- Joins welding current, shielding gas and wire into one torch cable behind a robot's elbow.
- Datum: the wire's line, along x, at the block's middle.
- Feeder: 14 mm outlet tube from −x, ending at x = −7.
- Torch cable, from +x: plug of 15 mm, with a 12.5 nose 7 long carrying an O-ring. It has a flat for a clamping screw. Its 4 mm liner goes on through the block and 11.5 mm into the outlet tube.
- Boot: insulating, over the 14 mm of plug that stands out of the block. One M4 screw holds it on the +x face, at y = 24, z = 0.
- Welding cable: 50 mm², M20 × 1.5 gland and 12 mm ferrule. It arrives from 44° below level, from the −y side and leaning forward.
- Gas: M10 × 1 elbow on the +y side, 1 bar.
- Support: one insulator with an M8 thread, at x = −12, y = 37, top at z = −10.7.
- 195 A continuous; live, so it must be safe to touch. 300 a year.

All the paths meet in one solid block, so I mill it from free-cutting brass, which conducts well and takes threads cleanly. It measures 38 × 90 × 33 mm. With at least 500 mm² over a 30 mm path the loss is 195² × 6.6 × 10⁻⁸ × 0.03/0.0005 = 0.15 W, so it stays cool.

Wire and liner go straight through. Gas comes in by a cross hole to a 9 mm room round the liner, and an O-ring seat at the feeder's end keeps it from flowing back. The plug's bore steps from 15 to 12.5 mm, with a cone that leads its O-ring in.

One corner is cut to a face that looks 44° below level, so the welding cable enters in the direction it is pulled. An M8 screw on a second slanted face clamps its ferrule. Set screws hold the outlet tube and the plug, and the tube keeps the block from turning on its single M8. The brass is tin plated, then powder coated except on its contact faces.

The block must be safe to touch, and the coat is its only insulation. On sharp edges it would pull thin, so I round the outer edges to 1 mm; the upright corners have 3 mm. The coat is an insulating epoxy as on busbars, at least 0.3 mm thick, since ordinary paint doesn't count as insulation. The screws are live too. Insulating caps cover both M8 heads, but the ferrule's screw is 12 mm long in a 7 mm wall, so its head stands 5 mm off the block with bare thread below it: that cap, now 8 mm deep, must be 13 mm deep, so that it reaches down to the block. The boot's M4, now steel and so live, must be of polyamide. The set screws, 12 mm long, end 3 mm below the top, but the threads above them are bare brass, so a silicone plug must close each hole.

The model, in CadQuery:

```python
"""Power block."""

import math
import cadquery as cq

ELBOW_RISE = 175
PLATE = 6.35
TORCH_CABLE_D = 15
SADDLE_Z = 93
FEEDER_DROP = ELBOW_RISE - SADDLE_Z - PLATE
BLOCK_HALF = 19
BLOCK_Y = (-40, 50)
OUTLET_D = 14
OUTLET_SEAT = 12
STANDOFF_AT = (-12, 37)
STANDOFF_H = 65
BLOCK_Z = (STANDOFF_H - FEEDER_DROP, 22)
BLOCK_T = BLOCK_Z[1] - BLOCK_Z[0]
LINER_D = 4
GAS_PORT_X = 0
WELD_ENTRY = cq.Location((-2, -29, -1.5), (1, 0, 0), 140) * cq.Location((0, 0, 0), (0, 1, 0), 25)
WELD_GLAND_STEM = 6
FERRULE_BORE = (12, 22)
PLUG_L = 32
PLUG_NOSE = (12.5, 7)
PLUG_FLAT = 20.5
PLUG_SEAT = 18
GAS_ROOM_D = 9
PLUG_STEP, RING_LEAD_D, RING_LEAD_ANGLE = PLUG_SEAT + 0.5 - PLUG_NOSE[1], 14, 30  # a cone at the block's step leads the plug's O-ring into its bore

FERRULE_SCREW = WELD_ENTRY * cq.Location((0, 13, -16), (1, 0, 0), -90)
OUTLET_FLOOR, LINER_RING_SEAT = OUTLET_SEAT - BLOCK_HALF, (6.4, 2)
BLOCK_PLUG_SCREW_X = BLOCK_HALF + PLUG_L - PLUG_SEAT - PLUG_FLAT
RING_LEAD_END = PLUG_STEP + (RING_LEAD_D - PLUG_NOSE[0]) / 2 / math.tan(math.radians(RING_LEAD_ANGLE))


def drilled(place, d, depth):
    """A plain hole down from a place."""
    return cq.Workplane(cq.Plane(place)).circle(d / 2).extrude(-depth)


def tapped(place, size, depth, pitch):
    """A blind tapped hole down from a place."""
    # the tap drill goes two pitches further, and leaves its point
    core, end = size - pitch, depth + 2 * pitch
    tool = (
        cq.Workplane("XZ")
        .polyline([(0, 0), (size / 2, 0), (size / 2, -depth), (core / 2, -depth), (core / 2, -end), (0, -end - 0.18 * core)])
        .close()
        .revolve(360, (0, 0), (0, 1))
    )
    return cq.Workplane(obj=tool.val().moved(place))


def bored(profile):
    """A stepped bore along the x axis, through corners (x, diameter)."""
    return cq.Workplane("XY").polyline([(x, d / 2) for x, d in profile]).close().revolve(360, (0, 0), (1, 0))


block = (
    cq.Workplane("XY", origin=(0, sum(BLOCK_Y) / 2, BLOCK_Z[0]))
    .box(2 * BLOCK_HALF, BLOCK_Y[1] - BLOCK_Y[0], BLOCK_T, centered=(True, True, False))
    .edges("|Z")
    .fillet(3)
)
for slant in (WELD_ENTRY, FERRULE_SCREW):
    block = block.cut(cq.Workplane(cq.Plane(slant)).rect(300, 300).extrude(150))
block = block.edges("not |Z").fillet(1)  # the insulating coat pulls thin on sharp edges; the upright corners are round already

outlet = bored([
    (-BLOCK_HALF, 0),
    (-BLOCK_HALF, OUTLET_D),
    (OUTLET_FLOOR, OUTLET_D),
    (OUTLET_FLOOR, LINER_RING_SEAT[0]),
    (OUTLET_FLOOR + LINER_RING_SEAT[1], LINER_RING_SEAT[0]),
    (OUTLET_FLOOR + LINER_RING_SEAT[1], LINER_D + 0.2),
    (OUTLET_FLOOR + 7, LINER_D + 0.2),
    (OUTLET_FLOOR + 7, 0),
])
mouth = bored([
    (BLOCK_HALF, 0),
    (BLOCK_HALF, TORCH_CABLE_D),
    (BLOCK_HALF - PLUG_STEP, TORCH_CABLE_D),
    (BLOCK_HALF - PLUG_STEP, RING_LEAD_D),
    (BLOCK_HALF - RING_LEAD_END, PLUG_NOSE[0]),
    (BLOCK_HALF - PLUG_SEAT, PLUG_NOSE[0]),
    (BLOCK_HALF - PLUG_SEAT, GAS_ROOM_D),
    (BLOCK_HALF - PLUG_SEAT - 4, GAS_ROOM_D),
    (BLOCK_HALF - PLUG_SEAT - 4, 0),
])
cable_boot_thread = cq.Location((BLOCK_HALF, 24, 0), (0, 1, 0), 90)
gas_port = cq.Location((GAS_PORT_X, BLOCK_Y[1], 0), (1, 0, 0), -90)

result = (
    block.cut(outlet)
    .cut(mouth)
    .cut(drilled(cq.Location((BLOCK_PLUG_SCREW_X, 0, BLOCK_Z[1])), 6, 16))
    .cut(tapped(cable_boot_thread, 4, 8, 0.7))
    .cut(tapped(gas_port, 10, 9.5, 1))
    .cut(drilled(gas_port, 5.5, BLOCK_Y[1] - 3))
    .cut(tapped(WELD_ENTRY, 20, WELD_GLAND_STEM, 1.5))
    .cut(drilled(WELD_ENTRY, *FERRULE_BORE))
    .cut(drilled(FERRULE_SCREW, 8, 9))
    .cut(drilled(cq.Location((-13, 0, BLOCK_Z[1])), 5, 16))
    .cut(drilled(cq.Location((*STANDOFF_AT, BLOCK_Z[1])), 9, BLOCK_T))
)
```
